One end of a servo's circuit board is soldered down, and the other is free and would rattle. Two ribs stop that free end from above. We need something underneath that keeps it pressed against them.

It sits on a raised seat in the bottom cover, 7 x 3 mm. With the cover closed, the board's underside is 1.4 mm above the seat. Both the gap and the board's thickness vary a little from servo to servo, and the push must stay gentle enough not to bend the board. The part has to stay on the cover while that is turned over and fitted. It sees vibration, but no oil or water. Quantity: 100,000 a year.

The gap varies, so the part has to be soft: a hard block would either leave play or bend the board. Self-adhesive foam gives a light push over a range of heights and stays on the cover during assembly.

The foam is 2 mm thick and is squeezed into 1.4 mm, which is 30%. If the gap opens by 0.2 mm, it is still squeezed by 20% and still touches.

The outline covers the whole 7 x 3 mm seat, to give the adhesive all the area there is. The corners are rounded to 0.5 mm. A plain shape like this is die cut from sheet, with no mould to pay for.

CAD program (FreeCAD, mm):

```python
"""Board pad."""

import FreeCAD as App
import Part
from FreeCAD import Vector

PAD_W = 7.0
PAD_L = 3.0
PAD_T = 2.0
PAD_R = 0.5

pad = Part.makeBox(PAD_W, PAD_L, PAD_T, Vector(-PAD_W / 2, -PAD_L / 2, 0))
corners = [e for e in pad.Edges if abs(e.CenterOfMass.z - PAD_T / 2) < 1e-6]
pad = pad.makeFillet(PAD_R, corners)

result = pad
Part.show(result)
```
